A lid is wanted for the controller housing of an outdoor trailer, ten a year. The housing's open face is upright, 150 mm wide and 156 mm high with 8 mm corners. Its rim is 4 mm wide, with a 14 mm square post in each corner and M4 inserts at 67 mm sideways and 70 mm up and down from the centre. A foam gasket, 3 mm thick, lies on that rim, with 8 mm holes round the screws, and should end up squeezed to 2 mm every time. Beyond the lid's sealing plane the electronics need 12 mm of room at 39 mm below the centre, but only 2 mm at the upper edge. It gets rain, sun and the hose.

Only the lower part needs depth, so the lid is a wedge: 22 mm deep at the bottom edge and 6 mm at the top. Under its 3 mm roof that leaves 15 mm at the terminals and about 3 mm at the upper edge.

The gasket's squeeze must not depend on who holds the key. Round each screw a collar, 7.5 mm across and 2 mm high, passes through the foam and stops on the housing, so the foam always loses a third of its thickness.

The rim repeats the housing's 4 mm wall and corner posts, which backs the gasket all the way round. The screw heads sit in 8 mm recesses on 3 mm of material, so one screw length serves both the deep and the shallow end. Ten a year in a sloping shape suits PA12 powder printing; paint seals it.

The part in build123d (millimetres):

```python
"""Box lid. A wedge, deep over the terminals.

As fitted, y is up and z points away from the housing; z = 0 is the lid's sealing plane, and x = y = 0 the centre of the open face.
"""

from build123d import *

RIGHT = (1, 0, 0)
STANDING, HANGING = (Align.CENTER, Align.CENTER, Align.MIN), (Align.CENTER, Align.CENTER, Align.MAX)
CLEAR = {3: 3.2, 4: 4.5, 5: 5.5, 6: 6.6, 8: 9, 12: 13}  # clearance holes
BOX_W = 150
BOX_H = 156
BOX_WALL = 4
BOX_R = 8
LID_SCREWS = (134, 140)
LID_POST_D = 14
LID_DEPTHS = (22, 6)
LID_WALL = 3
LID_SEAT = 3
GASKET_GAP = 2
LID_COLLAR_D = 7.5


def box_rim():
    """The rim of the controller's box, with a post in each corner."""
    with BuildSketch(mode=Mode.PRIVATE) as rim:
        RectangleRounded(BOX_W, BOX_H, BOX_R)
        with BuildSketch(mode=Mode.SUBTRACT) as room:
            Rectangle(BOX_W - 2 * BOX_WALL, BOX_H - 2 * BOX_WALL)
            with GridLocations(*LID_SCREWS, 2, 2):
                Rectangle(LID_POST_D, LID_POST_D, mode=Mode.SUBTRACT)
            fillet(room.vertices(), 3)
    return rim.sketch


deep, shallow = LID_DEPTHS
slope = Plane((0, 0, (deep + shallow) / 2), RIGHT, (0, deep - shallow, BOX_H))
with BuildPart() as lid:
    extrude(box_rim(), deep + 1)
    with BuildSketch(slope.offset(-LID_WALL)):
        Rectangle(2 * BOX_W, 2 * BOX_H)
    extrude(amount=LID_WALL)
    split(bisect_by=slope, keep=Keep.BOTTOM)
    with BuildSketch():
        RectangleRounded(BOX_W, BOX_H, BOX_R)
    extrude(amount=deep + 1, mode=Mode.INTERSECT)
    chamfer(lid.faces().sort_by(SortBy.AREA)[-1].edges(), 1.5)
    with GridLocations(*LID_SCREWS, 2, 2):
        Cylinder(LID_COLLAR_D / 2, GASKET_GAP, align=HANGING)
    with Locations((0, 0, LID_SEAT)), GridLocations(*LID_SCREWS, 2, 2):
        Hole(CLEAR[4] / 2)
        Cylinder(4, deep, align=STANDING, mode=Mode.SUBTRACT)

result = lid.part
```
